Three rollers press each track of a small robot onto the ground. This part holds their axles on the outside of the hull wall.

Datum: the middle roller's axis, where it meets the wall's outer face.

- Roller axles: at 0 and ±85 mm along the wall, each with an M10 stud 14.5 mm long and a 17 mm hexagon collar.
- Rollers: 60 mm in diameter. They start 23 mm out from the wall, and their middle is 47 mm out.
- Wall and backing plate, on a line 23.4 mm above the roller axes: M6 nuts at ±42 and ±115 mm, and 6 mm dowel holes at ±72 mm. The screws go in from outside.
- The hull's underside is only 1.6 mm below the roller axes. For ground clearance, nothing may hang more than 16 mm below them.
- Kerb strike: 750 N upward on one roller.
- Mud, water, stones. 300 a year.

The rollers' axes lie almost level with the hull's underside, while the wall can only be bolted higher up. So the part is a straight bar on the bolt line with three ears reaching down.

I laser-cut it from 15 mm 6061 plate, then drill, tap and ream all holes in one set-up, so the rollers line up with the dowels. Anodising guards it against mud.

15 mm takes the 14.5 mm studs in full and leaves 8 mm to the rollers. The ears have a 12 mm radius round each stud, so they back the hexagon collar and hang only 12 mm below the axis. The inner corners are rounded to 6 mm, where the ears would otherwise start a crack.

The bar is 20 mm high. A 750 N strike, 47 mm out, makes 35 N m and tips the bar about its top edge, 10 mm above the screws. Two neighbouring screws share 3.5 kN, well within an M6's preload.

The model, in FreeCAD:

```python
"""Roller rail. Lies against the wall at z = 0; its ears reach below the hull.

X runs along the wall, Y up. The origin is on the screw line, 23.4 mm above the middle roller's axis.
"""

import math
import FreeCAD as App
import Part
from FreeCAD import Vector

CLEAR = {3: 3.4, 4: 4.5, 5: 5.5, 6: 6.6}  # clearance holes, ISO 273
DOWEL_D = 6
DOWEL_GRIP = 0.03
TRACK_PITCH = 30
TEETH = 16
BELT_T = 6
AXLE_Z = 90
PITCH_R = TEETH * TRACK_PITCH / (2 * math.pi)
WHEEL_D = 2 * PITCH_R - BELT_T
ROLLER_D = 60
ROLLER_PITCH = 85
ROLLERS_Y = (-ROLLER_PITCH, 0, ROLLER_PITCH)
ROLLER_Z = AXLE_Z - WHEEL_D / 2 + ROLLER_D / 2
RAIL_L, RAIL_T, RAIL_H, RAIL_Z, RAIL_EAR_R, RAIL_R = 246, 15, 20, 70, 12, 6
RAIL_SCREWS_Y, RAIL_DOWELS_Y = (-115, -42, 42, 115), (-72, 72)  # the screws stand clear of the rollers
DOWEL_SEAT_D = DOWEL_D - DOWEL_GRIP
ROLLER_STUD = 10


def rail_ear(x, y):
    top_left, top_right = Vector(x - RAIL_EAR_R, 0, 0), Vector(x + RAIL_EAR_R, 0, 0)
    left, right = Vector(x - RAIL_EAR_R, y, 0), Vector(x + RAIL_EAR_R, y, 0)
    outline = Part.Wire([
        Part.LineSegment(top_left, left).toShape(),
        Part.Arc(left, Vector(x, y - RAIL_EAR_R, 0), right).toShape(),
        Part.LineSegment(right, top_right).toShape(),
        Part.LineSegment(top_right, top_left).toShape(),
    ])
    return Part.Face(outline).extrude(Vector(0, 0, RAIL_T))


def upright_edges(shape):
    return [e for e in shape.Edges if abs(e.CenterOfMass.z - RAIL_T / 2) < 0.01]


def hole(x, y, d):
    return Part.makeCylinder(d / 2, RAIL_T + 2, Vector(x, y, -1))


rail = Part.makeBox(RAIL_L, RAIL_H, RAIL_T, Vector(-RAIL_L / 2, -RAIL_H / 2, 0))
rail = rail.multiFuse([rail_ear(y, ROLLER_Z - RAIL_Z) for y in ROLLERS_Y]).removeSplitter()
rail = rail.makeFillet(RAIL_R, [
    e for e in upright_edges(rail)
    if e.CenterOfMass.y > -RAIL_H / 2 - 1 and abs(e.CenterOfMass.x) < RAIL_L / 2 - 1
])
rail = rail.makeFillet(1.5, [e for e in upright_edges(rail) if abs(e.CenterOfMass.x) > RAIL_L / 2 - 1])

holes = [hole(y, ROLLER_Z - RAIL_Z, ROLLER_STUD) for y in ROLLERS_Y]  # M10
holes += [hole(y, 0, CLEAR[6]) for y in RAIL_SCREWS_Y]
holes += [hole(y, 0, DOWEL_SEAT_D) for y in RAIL_DOWELS_Y]
rail = rail.cut(holes)

result = rail
Part.show(result)
```
